- Holds the upper front edge of an upright insulating barrier to an earthed steel wall, inside the live compartment of 25 kV switchgear.
- 12,000 a year, eight in each cabinet.
- Datum: the wall's rear face, and the barrier's side face, square to it.
- Barrier: 4.76 mm glass-polyester sheet. Its edge starts 34 mm behind the wall. Two 7 mm holes, 49 mm behind the wall and 70 mm apart in height, take M6 × 12 screws from the barrier's far side.
- The barrier's foot stands in a slotted rail, so the clip only keeps its top in place.
- Near this level, live metal begins 282 mm behind the wall and needs 191 mm of air, so earthed parts may reach back 90 mm at most.
- The fitter works from the screws' side, with no second hand for a nut.
- Sheltered but unheated, −40 to +40 °C, with condensation.

Since the screws are fitted from one side, the clip itself carries the threads. That sets its thickness: 6.35 mm of mild steel gives M6 six full turns. The 12 mm screw passes 4.76 mm of barrier and still fills the thread.

The shape is a plain angle, 100 mm tall. Its 30 mm foot is welded flat to the wall, and its other leg lies along the barrier. The two tapped holes sit 49 mm from the wall and 70 mm apart, to match the barrier, with their centres 12 mm from the free edge and 15 mm from the ends. The leg ends 61 mm behind the wall, well inside the 90 mm that the air gap allows. The bend has an inside radius of 9.5 mm.

At 12,000 a year a progressive die pays: it blanks and bends the strip. The holes are then drilled 5 mm and tapped, because a punch of that size, slimmer than the 6.35 mm plate is thick, would soon break. The clip is coated against condensation with its threads masked.

The part in CadQuery (millimetres):

```python
"""Barrier clip."""

import cadquery as cq

T = 3.04
T_PLATE = 6.35
T_HEAVY = 9.53
RETURN = 30
BARRIER_BOLT_IN = 52
CLIP_EDGE = 12
SWITCH_BARRIER_BOLTS = (1000, 1070)
BARRIER_EDGE = 15

reach, half = BARRIER_BOLT_IN - T, (SWITCH_BARRIER_BOLTS[1] - SWITCH_BARRIER_BOLTS[0]) / 2
top = reach + CLIP_EDGE
bend = T_HEAVY + T_PLATE  # outside radius

clip = (
    cq.Workplane("XY")
    .moveTo(0, top)
    .lineTo(0, bend)
    .tangentArcPoint((bend, 0), relative=False)
    .lineTo(RETURN, 0)
    .lineTo(RETURN, T_PLATE)
    .lineTo(bend, T_PLATE)
    .tangentArcPoint((T_PLATE, bend), relative=False)
    .lineTo(T_PLATE, top)
    .close()
    .extrude(half + BARRIER_EDGE, both=True)
)

bolts = (
    cq.Workplane("YZ")
    .pushPoints([(reach, -half), (reach, half)])
    .circle(6 / 2)  # M6
    .extrude(T_PLATE)
)

result = clip.cut(bolts)
```
